Behind the rinse tanks of a wet bench lies a loose deck plate. Air is drawn down through it into the sump, and people lift it out to wash below.

Datum: x forward from the partition, y from the cabinet's left face.
- It rests on a ledge from x = 0 to 20, a bearer from x = 242.5 to 267.5, and a web from y = 1350 to 1370, all at one height. Its top must lie 15 above them, flush with its neighbours.
- Neighbouring decks begin at x = 252, y = 496 and y = 1360.5.
- The exhaust duct draws from below between y = 230 and 850, so the far end gets less suction. Provide about 0.045 m² of opening, weighted toward that end.
- A hand may lean on it with 200 N.

Acid fumes and rinse water reach it. Make 12 a year.

Polypropylene stands the fumes and water. The height over the supports sets the thickness, 15.

The plate is 250 × 862.5. That leaves about 1 mm to its neighbours, so it lifts out by hand, and it still bears 8.5 on the bearer and 9.5 on the web.

Slots 11 wide run across the plate every 25 mm. The fifteen near the duct are 110 long, the eighteen beyond it 140, because suction falls with distance. Together they open 0.045 m². All stay clear of ledge and bearer, so none is blocked.

The webs between slots are 14 wide and run along the short span. A hand covers about four: 200 × 222 / 4 = 11 100 N mm on 56 × 15² / 6 = 2100 mm³ is 5 MPa, low for polypropylene.

Outline and slots are routed in one clamping on the vacuum table.

CAD program (build123d, mm):

```python
"""Rear deck. Here x runs forward to the cabinet's front face at x = 0, so the partition lies at x = -1100; y is the brief's, and z = 0 is the underside."""

from build123d import *

WALL = 10
SEAT_GAP = 0.5
DECK_T = 15
DECK_SEAM_Y = 1360
PARTITION_X = -1100
LINE_X = -600
BATH_Y = 270
MOAT_Y = 215
MODULE_X = 248
BATH_SEAM_Y = BATH_Y + MOAT_Y + WALL + 1.5
REAR_DECK = (PARTITION_X, LINE_X - MODULE_X)
REAR_SLOT_X = -975
REAR_SLOT_W = 11
REAR_SLOTS = [(110, range(525, 880, 25)), (140, range(900, 1340, 25))]
CUT = Mode.SUBTRACT


def rect(u0, u1, v0, v1, r=0, mode=Mode.ADD):
    """A rectangle between limits, in the open sketch."""
    window(((u0 + u1) / 2, (v0 + v1) / 2), (abs(u1 - u0), abs(v1 - v0)), r, mode=mode)


def window(at, size, r=0, grow=0, mode=CUT):
    """A rectangle about a middle, grown all round, in the open sketch."""
    with Locations(at):
        if r:
            RectangleRounded(size[0] + 2 * grow, size[1] + 2 * grow, r, mode=mode)
        else:
            Rectangle(size[0] + 2 * grow, size[1] + 2 * grow, mode=mode)


def slots(length, width, points, angle=0, mode=CUT):
    with Locations(*points):
        SlotOverall(length, width, rotation=angle, mode=mode)


def slotted_deck(x0, x1, y0, y1, middle, width, rows, notch=None):
    with BuildPart() as p:
        with BuildSketch():
            rect(x0 + 2 * SEAT_GAP, x1 - 2 * SEAT_GAP, y0 + SEAT_GAP, y1 - SEAT_GAP)
            for length, places in rows:
                slots(length, width, [(middle, y) for y in places])
            if notch:  # this deck has none
                window(*notch, 4)
        extrude(amount=DECK_T)
    return p.part


result = slotted_deck(*REAR_DECK, BATH_SEAM_Y, DECK_SEAM_Y, REAR_SLOT_X, REAR_SLOT_W, REAR_SLOTS)
```
